This is the body of a flange-mounted servo motor. It aligns the bearings and carries away 140 W. Z runs rearward from the flange face, Y is up.
- Machine: 90 mm square flange, 80 mm pilot 3 mm forward, four M6 cap screws on a 100 mm circle, at 45°.
- Driven hub: 40 mm recess. Shaft seal: 30 × 5 mm from z = 0.5.
- Front bearing: 40 × 12 mm from z = 8, then a 1.75 mm circlip bevelled 15°.
- Stator: 78 mm, shrunk in by 0.09 mm, z = 34 to 134; coil ends need 76 mm from z = 25. Two 3 mm radial pins at z = 46 and 76, 15° from +Y toward −X.
- Rear plate at z = 153: 79 mm spigot 6 mm deep, M2.5 screws at (±31.7, ±39.6), 3 mm dowel at (39.6, 31.7).
- Cover: four M4 screws on a 97 mm circle, at 45°.
- Loads: 490 N across and 150 N rearward at the front bearing; 17 N m from the stator.
- 4,000 a year.

Flange, bearing seat and body are one gravity die casting in A356, hardened to T6 for the hoop stress of the shrunk-in stator. Aluminium carries the heat to the flange. The rear corners, turned to a 109 mm circle, are 15 mm thick outside the spigot bore, too heavy for a sound pressure casting.

Behind the flange the corners are cut back to an 86 mm barrel as far as z = 123. That leaves a 4 mm wall round the stator and room for the M6 heads, which sit on spot faces of 11 mm. The front bearing sits in a hub tied to the outer wall by four ribs.

The seats for bearing, stator and rear plate are all bored from the rear in one chucking, so they share an axis. The rear corners are turned in that setup too, and hold the housing while flange face, pilot and seal bore are cut. The circlip's groove has a 15° flank, so the ring wedges the bearing against its shoulder.

The model, in FreeCAD:

```python
"""Housing."""

import math
import FreeCAD as App
import Part
from FreeCAD import Vector

FLANGE, FLANGE_CORNER_D, FLANGE_T = 90, 120, 7.5
PILOT_D, PILOT_H = 80, 3  # j6
MOUNT_PCD, MOUNT_HOLE_D, MOUNT_SEAT_D, MOUNT_SEAT_AT = 100, 7.2, 11, 6.7  # 7 H14, spot-faced behind to DIN 974-1 for M6 cap screws
BODY, BODY_CORNER_D, HOUSING_L = 89, 109, 153
FLAT_W, BARREL_D, RELIEF_END_AT, RELIEF_R, EDGE_R = 56, 86, 123, 2, 1
HOUSING_STOCK = 1
STOCK = 0.5
DRAFT = 2
CORE_DRAFT = 1
LEAD_IN = 0.5
EDGE_BREAK = 0.4
FRONT_WALL_AT, HUB_D, HUB_END_AT, HUB_SHOULDER_D, HUB_RELIEF = 2, 50, 24, 35, 0.5
RIBS, RIB_T, RIB_END_AT = 4, 4, 17
STATOR_D, SPIGOT_D, SPIGOT_L = 78, 79, 6  # H7
WINDING_ROOM_D, WINDING_ROOM_AT = 76, 24.5
COVER_PCD = 97
COVER_TAP_L = 12
PLATE_SCREW_X = 31.7
PLATE_SCREW_Y = 39.6
PLATE_TAP_L = 7
DOWEL_D, DOWEL_L, DOWEL_DEPTH, DOWEL_XY = 3, 8, 6, (PLATE_SCREW_Y, PLATE_SCREW_X)  # ISO 2338, shut in by the cover
FRONT_BEARING = (17, 40, 12)
FRONT_BEARING_AT = 8
BORE_CLIP_T = 1.75
BORE_GROOVE_D = 43
CLIP_BEVEL = 15
GROOVE_UNDERCUT = 0.2
SEAL, SEAL_AT, SEAL_SHOULDER_D, RECESS_D = (17, 30, 5), 0.5, 27, 40  # it lies behind the shaft's shoulder, on the floor of a recess for the driven hub
CORE_AT = 34
TEETH = 12
TOOTH_PITCH = 360 / TEETH
FIRST_TOOTH = TOOTH_PITCH / 2  # from the top, so that a slot lies under the lead-through
STATOR_PINS_AT = (46, 76)
STATOR_PIN_R = 37.6
PITCHES = {2.5: 0.45, 3: 0.5, 4: 0.7, 5: 0.8}
ORIGIN, Z_AXIS = Vector(0, 0, 0), Vector(0, 0, 1)


def tan(degrees):
    return math.tan(math.radians(degrees))


def polar(r, degrees):
    return r * math.cos(math.radians(degrees)), r * math.sin(math.radians(degrees))


def corners(x, y):
    return [(x, y), (-x, y), (-x, -y), (x, -y)]


MOUNT_HOLES = corners(*polar(MOUNT_PCD / 2, 45))
COVER_SCREWS = corners(*polar(COVER_PCD / 2, 45))
PLATE_SCREWS = corners(PLATE_SCREW_X, PLATE_SCREW_Y)


def polygon_face(points):
    return Part.Face(Part.makePolygon(points + points[:1]))


def turned(*outline):
    """A solid of revolution about Z, from its outline as (diameter, z)."""
    return polygon_face([Vector(d / 2, 0, z) for d, z in outline]).revolve(ORIGIN, Z_AXIS, 360)


def drill_depth(d, thread_l):
    return thread_l + 3 * PITCHES[d]


def blind_hole(d, length, drill_d, depth):
    """From z = 0 down: the tapped or reamed length, the drill's run-out, and its point."""
    return turned((0, 0), (d, 0), (d, -length), (drill_d, -length), (drill_d, -depth), (0, -depth - drill_d / 2 / tan(70)))


def tapped_hole(d, thread_l):
    return blind_hole(d, thread_l, d - PITCHES[d], drill_depth(d, thread_l))


def clipped_square(side, corner_d, z, height):
    """A square block standing on z, its corners turned to a diameter."""
    block = Part.makeBox(side, side, height, Vector(-side / 2, -side / 2, z))
    return block.common(Part.makeCylinder(corner_d / 2, height, Vector(0, 0, z)))


def corner_relief():
    """The room for a mounting bolt and its key, in the corner between +X and +Y."""
    edge, out, slope = FLAT_W / 2, FLANGE_CORNER_D / 2 + 2, tan(DRAFT)
    root = edge + (BODY / 2 - edge) * slope
    rise = (out - BARREL_D / 2) * slope
    ring = turned((BARREL_D, FLANGE_T + rise), (2 * out, FLANGE_T), (2 * out, RELIEF_END_AT + rise), (BARREL_D, RELIEF_END_AT - rise))
    low = root - (2 * out - root) * slope
    wedge = polygon_face([Vector(root, root, 0), Vector(2 * out, low, 0), Vector(low, 2 * out, 0)]).extrude(Vector(0, 0, HOUSING_L))
    relief = wedge.common(ring)
    inner = [e for e in relief.Edges if min(math.hypot(v.X, v.Y) for v in e.Vertexes) < BODY / 2]
    return relief.makeFillet(RELIEF_R, inner)


def housing_skin():
    """The outside as cast, with stock on the flange face, the pilot, the rear face and the rear corners."""
    relief = corner_relief()
    skin = clipped_square(BODY, BODY_CORNER_D + 2 * HOUSING_STOCK, -HOUSING_STOCK, HOUSING_L + 2 * HOUSING_STOCK)
    skin = skin.fuse(clipped_square(BODY, FLANGE_CORNER_D, 0, FLANGE_T + RELIEF_R)).removeSplitter()
    skin = skin.cut([relief.rotated(ORIGIN, Z_AXIS, 90 * i) for i in range(4)])

    def on_flat(e):
        return all(abs(max(abs(v.X), abs(v.Y)) - BODY / 2) < 0.01 for v in e.Vertexes)

    skin = skin.makeFillet(EDGE_R, [e for e in skin.Edges if on_flat(e) and e.Length > HOUSING_L / 2])
    flange = clipped_square(FLANGE, FLANGE_CORNER_D, -HOUSING_STOCK, FLANGE_T + HOUSING_STOCK)
    skin = skin.fuse(flange).removeSplitter()
    pilot_r = PILOT_D / 2 + HOUSING_STOCK
    pilot = Part.makeCone(pilot_r + PILOT_H * tan(3), pilot_r, PILOT_H, Vector(0, 0, -HOUSING_STOCK), Vector(0, 0, -1))
    skin = skin.fuse(pilot).removeSplitter()
    root = [e for e in skin.Edges
            if all(abs(v.Z + HOUSING_STOCK) < 0.01 and math.hypot(v.X, v.Y) < BODY / 2 for v in e.Vertexes)]
    return skin.makeFillet(1.5, root)


def housing_rear_core():
    """The motor's room as cast, round the bearing hub and its ribs."""
    top = HOUSING_L + HOUSING_STOCK
    mouth = STATOR_D - 2 * HOUSING_STOCK
    floor = mouth - 2 * (top - FRONT_WALL_AT) * tan(CORE_DRAFT)
    hole, shoulder, relief = FRONT_BEARING[1] - 1.5 * HOUSING_STOCK, FRONT_BEARING_AT + STOCK, FRONT_BEARING_AT - HUB_RELIEF
    core = turned((0, top), (mouth, top), (floor, FRONT_WALL_AT), (HUB_D, FRONT_WALL_AT), (HUB_D - 2 * (HUB_END_AT - FRONT_WALL_AT) * tan(3), HUB_END_AT),
                  (hole, HUB_END_AT), (hole - 2 * (HUB_END_AT - shoulder) * tan(DRAFT), shoulder), (HUB_SHOULDER_D, shoulder), (HUB_SHOULDER_D - 1, relief), (0, relief))
    # Both ends of a rib lie buried in the hub and the wall
    length, foot = (STATOR_D - HUB_D) / 2 + 4, FRONT_WALL_AT - 1
    start = (HUB_D + STATOR_D) / 4 - 1 - length / 2
    wide = (RIB_T + 1) / 2
    narrow = wide - (RIB_END_AT - foot) * tan(2.5)
    rib = polygon_face([Vector(start, -wide, foot), Vector(start, wide, foot),
                        Vector(start, narrow, RIB_END_AT), Vector(start, -narrow, RIB_END_AT)]).extrude(Vector(length, 0, 0))
    core = core.cut([rib.rotated(ORIGIN, Z_AXIS, (i + 0.5) * 360 / RIBS) for i in range(RIBS)])
    pockets, upright = [], []
    for e in core.Edges:
        heights = [v.Z for v in e.Vertexes]
        if max(heights) < FRONT_WALL_AT + 0.1:
            pockets.append(e)
        elif min(heights) < FRONT_WALL_AT + 0.1 and abs(max(heights) - RIB_END_AT) < 0.1:
            upright.append(e)
    return core.makeFillet(1.5, pockets + upright)


def housing_front_core():
    """The recess and the seal's bore as cast."""
    front, floor, relief = -PILOT_H - HOUSING_STOCK, SEAL_AT - HOUSING_STOCK, FRONT_BEARING_AT - HUB_RELIEF
    mouth, hole = RECESS_D - 2 * HOUSING_STOCK, SEAL_SHOULDER_D - HOUSING_STOCK
    core = turned((0, front), (mouth, front), (mouth - 0.6, floor), (hole, floor), (hole - 2 * (relief - floor) * tan(3), relief), (0, relief))
    return core.makeFillet(1.5, [e for e in core.Edges if len(e.Vertexes) == 1 and abs(e.Vertexes[0].Z - floor) < 0.01])


def housing_front_cut():
    """Flange face and pilot, as (diameter, z)."""
    return [(PILOT_D - 2 * LEAD_IN, -PILOT_H), (PILOT_D, LEAD_IN - PILOT_H), (PILOT_D, 0), (FLANGE_CORNER_D + 2, 0)]


def housing_seal_bore():
    """The recess, and the seat of the shaft seal with its shoulder, from the flange side."""
    _, d, width = SEAL
    return [(RECESS_D + 2 * LEAD_IN, -PILOT_H), (RECESS_D, LEAD_IN - PILOT_H), (RECESS_D, SEAL_AT), (d + 0.6, SEAL_AT), (d, SEAL_AT + 0.8), (d, SEAL_AT + width),
            (SEAL_SHOULDER_D, SEAL_AT + width), (SEAL_SHOULDER_D, FRONT_BEARING_AT)]


def housing_register():
    """The rear corners, turned with the bores: they hold the housing true while its flange is turned."""
    return [(BODY_CORNER_D - 2 * LEAD_IN, HOUSING_L), (BODY_CORNER_D, HOUSING_L - LEAD_IN), (BODY_CORNER_D, RELIEF_END_AT - 1)]


def housing_bearing_bore():
    """Seat of the front bearing, from the rear."""
    d = FRONT_BEARING[1]
    return [(d + 2 * LEAD_IN, HUB_END_AT), (d, HUB_END_AT - LEAD_IN), (d, FRONT_BEARING_AT), (HUB_SHOULDER_D - 1, FRONT_BEARING_AT)]


COLLAR_AT = FRONT_BEARING_AT + FRONT_BEARING[2]


def clip_flank(d):
    """Station of the bevel of the bore's circlip, and of its groove, at that diameter."""
    return COLLAR_AT + BORE_CLIP_T - (d - FRONT_BEARING[1]) / 2 * tan(CLIP_BEVEL)


def housing_stator_bore():
    """Seats of the bearing plate and the stator, and the room for the coil ends, from the rear."""
    seat = HOUSING_L - SPIGOT_L - 0.5
    return [(SPIGOT_D + 1, HOUSING_L), (SPIGOT_D, HOUSING_L - 1.2), (SPIGOT_D, seat), (STATOR_D, seat - 1), (STATOR_D, CORE_AT),
            (WINDING_ROOM_D, CORE_AT), (WINDING_ROOM_D, WINDING_ROOM_AT), (WINDING_ROOM_D - 5, WINDING_ROOM_AT)]


skin, rear_core, front_core = housing_skin(), housing_rear_core(), housing_front_core()
face = turned((0, -PILOT_H), *housing_front_cut(), (FLANGE_CORNER_D + 2, -2 * PILOT_H), (0, -2 * PILOT_H))
register = turned(*housing_register(), (FLANGE_CORNER_D, RELIEF_END_AT - 1), (FLANGE_CORNER_D, HOUSING_L))
seal_bore = turned((0, -PILOT_H), *housing_seal_bore(), (0, FRONT_BEARING_AT))
bearing_bore = turned((0, HUB_END_AT), *housing_bearing_bore(), (0, FRONT_BEARING_AT))
inside, wall = FRONT_BEARING[1] - 1, COLLAR_AT - GROOVE_UNDERCUT
groove = turned((inside, wall), (BORE_GROOVE_D, wall), (BORE_GROOVE_D, clip_flank(BORE_GROOVE_D)), (inside, clip_flank(inside)))
stator_bore = turned((0, HOUSING_L), *housing_stator_bore(), (0, WINDING_ROOM_AT))
cover_tap, plate_tap = tapped_hole(4, COVER_TAP_L), tapped_hole(2.5, PLATE_TAP_L)
dowel_hole = blind_hole(DOWEL_D, DOWEL_DEPTH, DOWEL_D - 0.2, DOWEL_DEPTH + 1)
mount_hole = turned((0, 0), (MOUNT_HOLE_D + 2 * EDGE_BREAK, 0), (MOUNT_HOLE_D, EDGE_BREAK), (MOUNT_HOLE_D, MOUNT_SEAT_AT),
                    (MOUNT_SEAT_D, MOUNT_SEAT_AT), (MOUNT_SEAT_D, FLANGE_T + RELIEF_R), (0, FLANGE_T + RELIEF_R))
rear_stock = Part.makeBox(2 * BODY, 2 * BODY, 2 * HOUSING_STOCK, Vector(-BODY, -BODY, HOUSING_L))

housing = skin.cut([rear_core, front_core, face, register, seal_bore, bearing_bore, groove, stator_bore])
housing = housing.cut(rear_stock)

holes = [mount_hole.translated(Vector(x, y, 0)) for x, y in MOUNT_HOLES]
for z in STATOR_PINS_AT:
    pin = Part.makeCylinder(DOWEL_D / 2, 2 * DOWEL_L, Vector(0, STATOR_PIN_R, z), Vector(0, 1, 0))
    holes.append(pin.rotated(ORIGIN, Z_AXIS, FIRST_TOOTH))
holes += [cover_tap.translated(Vector(x, y, HOUSING_L)) for x, y in COVER_SCREWS]
holes += [plate_tap.translated(Vector(x, y, HOUSING_L)) for x, y in PLATE_SCREWS]
holes.append(dowel_hole.translated(Vector(*DOWEL_XY, HOUSING_L)))

result = housing.cut(holes).removeSplitter()
Part.show(result)
```
